This part carries an industrial robot arm of 20 kg payload on the floor, amid dust and splashed coolant, and takes up to 2,450 N m of turning moment from its vertical first axis, and about 7,400 N m of tilting moment when the arm's second axis runs into its end stop; 400 are needed a year. With heights from the floor, and x rearward and y to the robot's right from the first axis, it meets four M16 anchors on a 284 mm square, a reducer's Ø160 face at height 211 with eleven M12 bolts and a Ø10 pin on a 122 mm circle, a cable sleeve's Ø88 flange at 197.5 with four M4 screws on 68 mm, and a Ø26 stop lever that tilts 14° either way on a Ø12 pin at x 180, height 128, and takes 24 kN near its top at 257. A cable harness coils inside, behind a 176 × 138 mm connector plate at x 242, a 94 × 74 mm side hatch at y 89.5 and a Ø320 floor plate at height 7. The base also holds the lever's two buffers by M8 studs at x 205, y ±37, height 210, a harness clamp by two M6 screws 66 mm apart about x 98, y −30, height 124, an M10 × 1 grease drain plug and M6 earth screws. The arm's turret turns 3 mm above the deck.

The base must be stiff, hollow and open on several sides, which suits a cored casting. At 400 a year a sand pattern pays, and ductile iron gives stiffness and toughness for the stop's blow.

A cone with a 14 mm wall joins the reducer to a 354 mm square foot. Just under the deck, 7,400 N m over π × 127² × 14 mm³ is 10.4 MPa, so stiffness and casting set the wall, not strength. The foot is relieved by 5 mm between four corner pads, so it bears only at the anchors. The deck is 21 mm thick under the reducer, whose pilot, sleeve seat and O-ring grooves are cut from above.

A box at the rear gives the harness room and carries the connector plate and hatch. The lever stands in a second cored pocket, 32 mm wide at the pin. Its ends slope 13° up to height 180 and then flare, so an overloaded lever bends over that knee. A thick boss inside the box holds the pin.

The lever's foot sets the pocket's width at the pin. At 14° the foot's edge, 9.5 mm below the pin, reaches 15.8 mm from the middle, where a pocket 27.6 mm wide at the pin would have 15.7, and a sand core can be out by 1 mm. An overloaded lever tilts further, up to 17°, before it meets the knee, and its foot then reaches 16.2 mm; if the foot jammed first, the lever would bend at the pin well below 24 kN. With 32 mm at the pin the foot has 17.7 mm, which leaves it 0.5 mm with the core 1 mm out.

The model, in CadQuery:

```python
"""Base."""

import math
import cadquery as cq

X, Y, Z = cq.Vector(1, 0, 0), cq.Vector(0, 1, 0), cq.Vector(0, 0, 1)


def polar(angle, radius=1):
    return cq.Vector(math.cos(math.radians(angle)), math.sin(math.radians(angle)), 0) * radius


STOCK, DRAFT = 3, 1.2  # machining stock and draft of the castings
PITCH = {4: 0.7, 5: 0.8, 6: 1, 8: 1.25}
CLEAR = {4: 4.5, 6: 6.6, 12: 13.5, 16: 18}
GROOVE_W = 3
GROOVE_DEPTH = 1.5
DRILL_POINT, JIG_POINT = 0.182, 0.3  # length of a drill's point in diameters: 140 degrees on the mill, 118 in a jig
PLUG_D = 10
PLUG_PITCH = 1
PORT_THREAD = 12
ZERO_W = 6  # the zero slots: a gauge of this thickness drops into the two marks of a joint only at its zero
CLAMP_PITCH = 66
HATCH = (94, 74)
HATCH_MOUTH = (74, 60)
HATCH_SCREWS = (84, 64)


def frame(way, point=(0, 0, 0)):
    """The plane at a point that looks along way."""
    across = Y if abs(way.x) > 0.99 else X - way * way.x
    return cq.Plane(point, across, way)


def ring_of(way, centre, circle, count, start=0):
    return [frame(way, centre).toWorldCoords(polar(start + 360 * k / count, circle / 2)) for k in range(count)]


def corners(way, centre, width, height):
    return [frame(way, centre).toWorldCoords((i * width / 2, j * height / 2)) for i, j in ((1, 1), (-1, 1), (-1, -1), (1, -1))]


def block(way, point, size, height, corner, taper=0):
    """A prism with rounded corners that stands on a point."""
    return (
        cq.Workplane(frame(way, point))
        .sketch().rect(*size).vertices().fillet(corner).finalize()
        .extrude(height, taper=taper)
    )


def spun(way, points, profile):
    """Solids of revolution about way through (radius, height) points, one at each place."""
    solid = cq.Workplane("XZ").polyline(profile).close().revolve(360, (0, 0, 0), (0, 1, 0)).val()
    return cq.Workplane("XY").newObject([solid.moved(frame(way, point).location) for point in points])


def bore(z, d, depth, lead=0):
    r = d / 2
    mouth = [(r + lead, 0), (r, -lead)] if lead else [(r, 0)]
    return spun(Z, [Z * z], [(0, 0), *mouth, (r, -depth), (0, -depth)])


def groove(way, z, d):
    inner, outer = (d - GROOVE_W) / 2, (d + GROOVE_W) / 2
    inner, outer = d / 2 - GROOVE_W / 2, d / 2 + GROOVE_W / 2
    return spun(way, [Z * z], [(inner, 0), (outer, 0), (outer, -GROOVE_DEPTH), (inner, -GROOVE_DEPTH)])


def stepped(way, points, d, depth, core, deep, tip):
    """Blind holes, finished to depth and drilled deeper with the core's diameter."""
    return spun(way, points, [(0, 0), (d / 2, 0), (d / 2, -depth), (core / 2, -depth), (core / 2, -deep), (0, -deep - tip * core)])


def tapped(way, points, d, depth, tip=DRILL_POINT):
    return stepped(way, points, d, depth, round(d - PITCH[d] + 0.01, 1), depth + 3 * PITCH[d], tip)


def drilled(way, points, d, depth, head=0, rise=0):
    """Through holes; the points lie under the screw heads."""
    mouth = [(0, rise), (head / 2, rise), (head / 2, 0)] if head else [(0, 0)]
    return spun(way, points, [*mouth, (d / 2, 0), (d / 2, -depth), (0, -depth)])


def blended(body, other, radius):
    """Joins two bodies and fillets the edges where they meet."""
    old = cq.Compound.makeCompound(body.edges().vals() + other.edges().vals())
    return (
        body.union(other)
        .edges().filter(lambda e: cq.Vertex.makeVertex(*e.positionAt(0.5).toTuple()).distance(old) > 0.01)
        .fillet(radius)
    )


CARRIER, OUT_CIRCLE = 160, 122  # the waist gear's carrier and its screw circle
OUTPUT_PLACES = 12  # on the output one place takes the dowel
DOWEL, DOWEL_LENGTH = 10, 20

FOOT, FOOT_T, FOOT_CORNER, FOOT_RELIEF, FOOT_PAD = 354, 25, 32, 5, 88
ANCHOR_SQUARE = 284  # four M16 anchors
BASE_PARTING, DECK_Z, DECK_UNDER = 18, 215, 190
CONE = [(166, FOOT_T), (156, 36), (143, 110), (134, DECK_Z + STOCK)]  # radius, z
CONE_WALL = 14
RIB_X, RIB_W = -179, 46
BOX_X, BOX_W, BOX_TOP, BOX_WALL = 242, 178, 160, 12
PANEL_X, PANEL_W, PANEL_TOP = 138, 186, 139
RIDGE_X, RIDGE, RIDGE_TOP = 206, (44, 164), 204
STOP_PAD_X, STOP_PAD, STOP_Z = 192, (76, 126), 210
BOX_MIDDLE, BOX_MOUTH = 89, (140, 104)
PLATE_SCREWS = (158, 122)
FLOOR_D = 320
FLOOR_Z = FOOT_RELIEF + 2
FLOOR_CIRCLE = 307
FLOOR_SCREWS = 8
CARRIER_Z = DECK_Z - 4
SLEEVE_BORE = 52
SLEEVE_FLANGE = 88
SLEEVE_FLANGE_T = 13
SLEEVE_Z = CARRIER_Z - SLEEVE_FLANGE_T - 0.5
SLEEVE_CIRCLE = 68
DRAIN_ANGLE, DRAIN_R, DRAIN_Z = 75, 135.4, 203  # under reducer 1, between two of its bolts
WAIST_ZERO_Y = 129.5  # the floor of axis 1's zero slots
LEVER_PIVOT = cq.Vector(180, 0, 128)
LEVER_D = 26
LEVER_FOOT = 14
LEVER_SWING = 14
POCKET_W, POCKET_KNEE, POCKET_FLARE = LEVER_D + 1.6, 180, 42
POCKET_WAIST = LEVER_D + 6  # across the pin: the tilted lever's foot stays free with the core 1 out
PIVOT_D, PIVOT_LENGTH, PIVOT_BOSS = 12, 55, (64, 56, 26)  # the boss hangs in the box: length, width, and how far it reaches below the pin
STOP_BUFFER_STUD = (8, 10)
STOP_BUFFER_AT = cq.Vector(205, 37, STOP_Z)
BASE_CLAMP = cq.Vector(98, -30, 124)  # on two posts under the deck
BATTERY_SEAT = cq.Vector(190, 89.5, 86)
HATCH_WALL = 21

PIVOT_END = LEVER_PIVOT + X * 30
CLAMP_POINTS = [BASE_CLAMP + Y * (side * CLAMP_PITCH / 2) for side in (1, -1)]


def base_outside():
    parting = Z * BASE_PARTING
    base = block(Z, parting, (FOOT, FOOT), FOOT_T - BASE_PARTING, FOOT_CORNER, 3).faces(">Z").edges().fillet(4)
    base = base.union(block(Z, parting, (FOOT, FOOT), FOOT_RELIEF - BASE_PARTING, FOOT_CORNER, 3))
    for point in corners(Z, Z * FOOT_RELIEF, FOOT - FOOT_PAD - 3, FOOT - FOOT_PAD - 3):
        base = base.union(block(Z, point, (FOOT_PAD, FOOT_PAD), -FOOT_RELIEF - STOCK, FOOT_CORNER - 1, 3))

    # the cone, with the front rib blended into it
    cone = (
        cq.Workplane("XZ")
        .moveTo(*CONE[1])
        .threePointArc(CONE[2], CONE[3])
        .lineTo(0, CONE[-1][1])
        .lineTo(0, BASE_PARTING)
        .lineTo(CONE[1][0] + 3, BASE_PARTING)
        .close()
        .revolve(360, (0, 0, 0), (0, 1, 0))
    )
    rib = block(Z, (RIB_X + 35, 0, BASE_PARTING), (70, RIB_W), CONE[-1][1] - BASE_PARTING, 5, 1.05)
    base = base.union(blended(cone, rib, 5))

    # its toe
    flare = cq.Edge.makeThreePointArc(*[cq.Vector(r, 0, z) for r, z in CONE[1:]])
    toe = cq.Edge.makeTangentArc(flare.startPoint(), flare.tangentAt(0) * -1, cq.Vector(CONE[0][0], 0, CONE[0][1]))
    middle = toe.positionAt(0.5)
    base = base.union(
        cq.Workplane("XZ")
        .moveTo(*CONE[1])
        .threePointArc((middle.x, middle.z), CONE[0])
        .lineTo(0, FOOT_T)
        .lineTo(0, CONE[1][1])
        .close()
        .revolve(360, (0, 0, 0), (0, 1, 0))
    )

    rear = BOX_X + STOCK + 2.5
    box = block(Z, ((rear + 60) / 2, 0, BASE_PARTING), (rear - 60, BOX_W), BOX_TOP - BASE_PARTING, 6, 1.05)
    base = blended(base, box.faces(">Z").edges().fillet(2), 6)
    panel = block(Z, ((rear - 1 + PANEL_X) / 2, 0, BASE_PARTING), (rear - 1 - PANEL_X, PANEL_W), PANEL_TOP - BASE_PARTING, 6, 1.05)
    base = base.union(panel.faces(">Z").edges().fillet(2))

    for x, size, top in ((RIDGE_X, RIDGE, RIDGE_TOP), (STOP_PAD_X, STOP_PAD, STOP_Z + STOCK)):
        pad = block(Z, (x, 0, BOX_TOP - 2), (size[0] + 1.6, size[1] + 1.6), top - BOX_TOP + 2, 7, DRAFT)
        base = blended(base, pad.faces(">Z").edges().fillet(2.5), 3)
    return base


def base_room():
    # The core: the cone's inside, the box's inside, and the openings that carry it
    shoulder = CONE[3][0] - CONE_WALL + 1
    room = (
        cq.Workplane("XZ")
        .polyline([(0, -30), (CONE[1][0] - CONE_WALL - 2, -30), *[(r - CONE_WALL, z) for r, z in CONE[1:3]], (shoulder, DECK_UNDER),
                   (22, DECK_UNDER), (20, DECK_Z + 30), (0, DECK_Z + 30)])
        .close()
        .revolve(360, (0, 0, 0), (0, 1, 0))
        .edges("%CIRCLE").filter(lambda e: abs(e.radius() - shoulder) < 0.1)
        .fillet(12)
    )
    box = (
        cq.Workplane("XY", origin=(BOX_X - 16 - 75, 0, BOX_MIDDLE))
        .box(150, BOX_W - 2 * BOX_WALL - 4, BOX_TOP - BASE_PARTING - 2 * BOX_WALL)
        .edges().fillet(6)
    )
    # the boss round the stop lever's foot
    boss_height = BOX_TOP - LEVER_PIVOT.z + PIVOT_BOSS[2]
    boss = block(X, PIVOT_END + Z * (boss_height / 2 - PIVOT_BOSS[2]), (PIVOT_BOSS[1], boss_height), -PIVOT_BOSS[0], 9)
    room = room.union(box).cut(boss).union(block(X, (BOX_X - 30, 0, BOX_MIDDLE), BOX_MOUTH, 50, 10))
    for point in CLAMP_POINTS:
        room = room.cut(cq.Workplane(obj=cq.Solid.makeCone(9, 12, DECK_UNDER - BASE_CLAMP.z + 1, point)))
    return room


def lever_pocket():
    """The second core. Its knees stand a degree past the lever's free swing, and the pocket flares above them."""
    lean, top = math.tan(math.radians(LEVER_SWING + 1)), STOP_Z + STOCK + 2
    waist = POCKET_WAIST / 2
    knee = POCKET_W / 2 + (POCKET_KNEE - LEVER_PIVOT.z) * lean
    mouth = knee + (STOP_Z - POCKET_KNEE) * math.tan(math.radians(POCKET_FLARE))
    half = [(waist + LEVER_FOOT * lean, LEVER_PIVOT.z - LEVER_FOOT - 5), (waist, LEVER_PIVOT.z), (knee, POCKET_KNEE), (mouth, STOP_Z), (mouth, top)]
    return (
        cq.Workplane("YZ", origin=(LEVER_PIVOT.x, 0, 0))
        .polyline([*half, *[(-y, z) for y, z in half[::-1]]])
        .close()
        .extrude(POCKET_W / 2, both=True)
        .edges("|X").filter(lambda e: abs(e.Center().z - POCKET_KNEE) < 0.1)
        .fillet(40)
        .edges("|X and <Z")
        .fillet(3)
    )


output_places = ring_of(Z, Z * CARRIER_Z, OUT_CIRCLE, OUTPUT_PLACES)  # the dowel's place, then the screws'
bolt_places = ring_of(Z, Z * (DECK_UNDER + 1.6), OUT_CIRCLE, OUTPUT_PLACES)[1:]
plate_centre = (BOX_X, 0, BOX_MIDDLE)
plate_holes = corners(X, plate_centre, *PLATE_SCREWS) + ring_of(X, plate_centre, PLATE_SCREWS[1], 2, 90)
drain_core = round(PLUG_D - PLUG_PITCH + 0.01, 1)

work = [
    # clamping holes
    drilled(Z, corners(Z, Z * FOOT_T, 156, 324), CLEAR[6], FOOT_T - FOOT_RELIEF),
    # sole
    cq.Workplane("XY").rect(FOOT + 10, FOOT + 10).extrude(-2 * STOCK),
    # floor plate seat, its O-ring groove and holes
    cq.Workplane("XY").circle(FLOOR_D / 2 + 1).extrude(FLOOR_Z),
    groove(-Z, FLOOR_Z, 292),
    tapped(-Z, ring_of(-Z, Z * FLOOR_Z, FLOOR_CIRCLE, FLOOR_SCREWS, 22.5), 5, 9),
    # carrier bolts and sleeve screws
    drilled(-Z, bolt_places, CLEAR[12], CARRIER_Z - DECK_UNDER - 1.6, 20, 3),
    drilled(-Z, ring_of(-Z, Z * (DECK_UNDER + 2.5), SLEEVE_CIRCLE, 4, 45), CLEAR[4], SLEEVE_Z - DECK_UNDER - 2.5, 8, 4),
    # deck and zero mark rib
    cq.Workplane("XY", origin=(0, 0, DECK_Z)).rect(FOOT + 10, FOOT + 10).extrude(2 * STOCK),
    # stop pad
    block(Z, (STOP_PAD_X, 0, STOP_Z), (STOP_PAD[0] + 8, STOP_PAD[1] + 8), 2 * STOCK, 10),
    # carrier pilot, sleeve seat and cable way
    bore(DECK_Z, CARRIER, DECK_Z - CARRIER_Z, 1),
    bore(CARRIER_Z, SLEEVE_FLANGE, CARRIER_Z - SLEEVE_Z, 0.5),
    bore(SLEEVE_Z, SLEEVE_BORE, SLEEVE_Z - DECK_UNDER + 1),
    # O-ring grooves
    groove(Z, CARRIER_Z, 98),
    groove(Z, SLEEVE_Z, 80),
    # dowel hole
    stepped(Z, output_places[:1], DOWEL, DOWEL_LENGTH / 2, DOWEL - 0.2, DOWEL_LENGTH / 2 + 0.6, DRILL_POINT),
    # anchor holes
    drilled(Z, corners(Z, Z * (FOOT_T - 1.6), ANCHOR_SQUARE, ANCHOR_SQUARE), CLEAR[16], FOOT_T, 34, 3),
    # buffer holes
    tapped(Z, [STOP_BUFFER_AT, STOP_BUFFER_AT - Y * (2 * STOP_BUFFER_AT.y)], STOP_BUFFER_STUD[0], STOP_BUFFER_STUD[1] + 3),
    # connector face
    cq.Workplane("YZ", origin=plate_centre).rect(PANEL_W + 6, BOX_TOP - BASE_PARTING + 6).extrude(2 * STOCK),
    # hatch seat, mouth and holes
    block(Y, BATTERY_SEAT, (HATCH[0] + 10, HATCH[1] + 8), 2 * STOCK, 10),
    block(Y, BATTERY_SEAT - Y * HATCH_WALL, HATCH_MOUTH, HATCH_WALL, 5),
    tapped(Y, corners(Y, BATTERY_SEAT, *HATCH_SCREWS), 4, 8),
    # zero slot
    block(Y, (0, WAIST_ZERO_Y, DECK_Z - 8), (ZERO_W, 26), 8, ZERO_W / 2 - 0.01),
    # connector plate holes
    tapped(X, plate_holes, 5, 10, JIG_POINT),
    # earth screw hole
    tapped(-Z, [cq.Vector(84, 46, DECK_UNDER)], 6, 11, JIG_POINT),
    # clamp holes
    tapped(-Z, CLAMP_POINTS, 6, 12, JIG_POINT),
    # grease port, tapped at its mouth only, so that the plug's taper tightens in it and cannot pass
    stepped(polar(DRAIN_ANGLE), [polar(DRAIN_ANGLE, DRAIN_R) + Z * DRAIN_Z], PLUG_D, PORT_THREAD,
            drain_core, DRAIN_R - SLEEVE_FLANGE / 2 + 1, JIG_POINT),
    # lever pivot's hole
    spun(X, [PIVOT_END], [(0, 0), (PIVOT_D / 2, 0), (PIVOT_D / 2, -PIVOT_LENGTH - 0.2), (0, -PIVOT_LENGTH - 0.2 - JIG_POINT * PIVOT_D)]),
    # keeper's hole: a washer overlaps the pivot's end and keeps it in
    tapped(X, [PIVOT_END - Y * 10.5], 4, 10, JIG_POINT),
    # earth stud holes
    tapped(-Y, [cq.Vector(x, -STOP_PAD[1] / 2, 196) for x in (163, 176)], 6, 9, JIG_POINT),
]

piece = base_outside().cut(base_room()).cut(lever_pocket())
for tool in work:
    piece = piece.cut(tool)

result = piece
```
